The brush roller of a cleaning robot is driven through an idler, which bridges the distance from the reduction shaft to the roller's own gear. Design the idler.

All heights are from the gearcase's underside. It turns on a fixed 2 mm steel pin between thrust pads at 2.6 and 13.0 mm. Both mates are acetal, module 0.6, shifted +0.3: a 12-tooth pinion at 15.6 mm centres, and the roller's 34-tooth gear at 22.2 mm. The teeth may use heights 8.8 to 12.8. Lower down, at 5.3 to 8.3, a wheel of 12.3 mm tip radius turns on the pinion's axis and passes close to the idler's pin.

A jammed roller puts 0.16 N m on the 34-tooth gear. The idler turns at about 1,070 rpm, in dusty air. One goes into each robot, 200,000 a year.

Both centre distances fit 40 teeth of module 0.6. Both mates are shifted +0.3, so the idler takes -0.3. Against acetal I choose nylon (PA6), injection moulded, since unlike plastics wear each other less.

A jam gives 0.16 N m / 10.2 mm = 16 N at the teeth. An idler's teeth bend both ways in every turn, so they use the full 4 mm of face: about 19 MPa at a form factor of 0.35.

The passing wheel decides the hub. It comes within 15.6 - 12.3 = 3.3 mm of the pin's axis, so a hub 5 mm across clears it by 0.8 mm. The hub runs down to 2.8 mm, which gives a bore 10 mm long and keeps the gear upright on its pin. The web is 2 mm thick and lies on the hub's side.

CAD program (FreeCAD, mm):

```python
"""Idler gear."""

import math
import FreeCAD as App
import Part
from FreeCAD import Vector

DRAFT = 1
THIN = 2
SHIFT = 0.3
IDLER = (0.6, 40, -SHIFT)
LOWER_MESH, UPPER_MESH = (2.8, 8.3), (8.8, 12.8)
PIN_D = 2


def polar(r, angle):
    return Vector(r * math.cos(math.radians(angle)), r * math.sin(math.radians(angle)), 0)


def cylinder(d, z0, z1):
    return Part.makeCylinder(d / 2, z1 - z0, Vector(0, 0, z0))


def tip_radius(gear):
    module, teeth, shift = gear
    return module * (teeth / 2 + 0.9 + shift)


def root_radius(gear):
    module, teeth, shift = gear
    return module * (teeth / 2 - 1.2 + shift)


def toothed(gear):
    """Involute outline with a tooth on +x, thinned by a tenth of the module for backlash."""
    module, teeth, shift = gear
    pressure = math.radians(20)
    base, tip, root = module * teeth / 2 * math.cos(pressure), tip_radius(gear), root_radius(gear)

    def half(r):
        roll = math.acos(min(1, base / r))
        return math.degrees((math.pi / 2 + 2 * shift * math.tan(pressure) - 0.1) / teeth + math.tan(pressure) - pressure - math.tan(roll) + roll)

    foot = base if base > root + 0.1 else root
    flank, edges = (foot, (foot + tip) / 2, tip), []
    for k in range(teeth):
        a = 360 * k / teeth
        rising = [polar(r, a - half(r)) for r in flank]
        falling = [polar(r, a + half(r)) for r in flank[::-1]]
        edges.append(Part.Arc(*rising).toShape())
        edges.append(Part.makeLine(rising[-1], falling[0]))
        edges.append(Part.Arc(*falling).toShape())
        next_a = 360 * ((k + 1) % teeth) / teeth
        gap = [falling[-1], polar(root, a + half(foot)), polar(root, next_a - half(foot)), polar(foot, next_a - half(foot))]
        for p, q in zip(gap, gap[1:]):
            if p.distanceToPoint(q) > 1e-6:
                edges.append(Part.makeLine(p, q))
    return Part.Face(Part.Wire(edges))


def gear_disc(gear, z0, z1, hub_d):
    """A toothed rim on a 2 mm web, which lies on the z0 side."""
    outline = toothed(gear)
    outline.translate(Vector(0, 0, z0))
    rim = outline.extrude(Vector(0, 0, z1 - z0))
    recess = cylinder(2 * root_radius(gear) - 3.6, z0 + THIN, z1).cut(cylinder(hub_d, z0 + THIN, z1))
    return rim.cut(recess)


gear = gear_disc(IDLER, *UPPER_MESH, 5)
hub_length = UPPER_MESH[0] - LOWER_MESH[0]
hub = Part.makeCone(5 / 2 - hub_length * math.tan(math.radians(DRAFT)), 5 / 2, hub_length, Vector(0, 0, LOWER_MESH[0]))
gear = gear.fuse(hub).removeSplitter()
gear = gear.cut(cylinder(PIN_D + 0.1, LOWER_MESH[0], UPPER_MESH[1]))

result = gear
Part.show(result)
```
